Valves and heaters sit in the upper part of a bench instrument's cabinet, 276 mm wide. They need a cover that lifts off upward for service. Datum: x from the cabinet's left side, y from its front, z from the bench; mm.
- It bears on flanges whose outer faces lie at y=113.5 and z=359.5. M3 nuts in the front ones at (x,z): (8,269.5), (138,269.5), (268,269.5), (8,326), (268,326).
- Below it a sloping deck reaches z=262.3 at y=112.
- Rear panel: outer face y=364.5, top edge z=356, M3 nuts at x=28/138/248, z=349.
- All nuts may lie 0.4 mm off their places.
- A door beside it, 1.2 mm away, has outer faces y=112 and z=361 joined by a 25 mm radius. The cover continues that line.
- There is 120 V inside, so the cover must be earthed.
- Quantity: 40 a year.

Front, top and rear edge can be one bent sheet, with no seam to weld or grind. The flanges lie 1.5 mm inside the door's outline, so 1.5 mm DC01 brings the outer faces into line with it.

The front stands upright from z=264.1, which leaves 1.8 mm above the deck at its outer face. It is rolled over at 25 mm outside radius to match the door, and runs flat to the rear. There a lip 19 mm high turns down outside the rear panel and laps it by 14 mm, so the joint is covered and the cover still lifts straight up.

Five screws hold the front and three the lip. Their holes are 3.8 mm, which gives an M3 screw 0.4 mm of play each way for nuts that sit in separately bent parts.

The sheet is laser cut, bent and powder coated. Patches at the screws are masked, so that the earth path runs through bare metal.

The model, in OpenSCAD:

```openscad
// Top cover.

$fn = 96;

WIDE = 3.8;  // clearance holes that meet their nut across a bend
SHEET = 1.5;
BEND = 1.5;
FOLD = SHEET + BEND;
WIDTH = 276;
DEPTH = 366;
TOP = 361;
TIER_Y = 112;
CORNER = 25;
REAR = DEPTH - SHEET;
TIER_FOOT = 264.1;
COVER_SCREW_IN = 8;
COVER_SCREW_Z = [269.5, 326];
TIER_SCREWS = [
    for (x = [COVER_SCREW_IN, WIDTH - COVER_SCREW_IN], z = COVER_SCREW_Z) [x, z],
    [WIDTH / 2, COVER_SCREW_Z[0]]
];
LIP_SCREWS = [for (step = [-110, 0, 110]) [WIDTH / 2 + step, TOP - 12]];
LIP = 16;  // flat height of the rear lip
LIP_CORNER = 2;
eps = 0.01;

shoulder = TOP - CORNER;
rear_bend = DEPTH - FOLD;
lip_foot = TOP - FOLD - LIP;

// Points of a quarter arc, from angle a to angle b.
function arc(centre, r, a, b) =
    let (steps = $fn / 4)
    [for (i = [0:steps]) let (t = a + (b - a) * i / steps) centre + r * [cos(t), sin(t)]];

// Side view of the bent sheet: y across, z up.
module profile() {
    front = [TIER_Y + CORNER, shoulder];
    rear = [rear_bend, TOP - FOLD];
    polygon(concat(
        [[TIER_Y, TIER_FOOT]],
        arc(front, CORNER, 180, 90),
        arc(rear, FOLD, 90, 0),
        [[DEPTH, lip_foot], [REAR, lip_foot]],
        arc(rear, BEND, 0, 90),
        arc(front, CORNER - SHEET, 90, 180),
        [[TIER_Y + SHEET, TIER_FOOT]]
    ));
}

// Holes along y through a sheet whose front face is at y.
module drill(y, places, d) {
    for (p = places)
        translate([p[0], y - eps, p[1]])
            rotate([-90, 0, 0])
                cylinder(d = d, h = SHEET + 2 * eps);
}

// Waste outside the rounded lower corner of the lip at x = 0.
module lip_corner() {
    translate([0, DEPTH + eps, lip_foot])
        rotate([90, 0, 0])
            linear_extrude(SHEET + 2 * eps)
                difference() {
                    translate([-eps, -eps]) square(LIP_CORNER + eps);
                    translate([LIP_CORNER, LIP_CORNER]) circle(LIP_CORNER);
                }
}

difference() {
    rotate([90, 0, 90]) linear_extrude(WIDTH) profile();
    lip_corner();
    translate([WIDTH, 0, 0]) mirror([1, 0, 0]) lip_corner();
    drill(TIER_Y, TIER_SCREWS, WIDE);
    drill(REAR, LIP_SCREWS, WIDE);
}
```
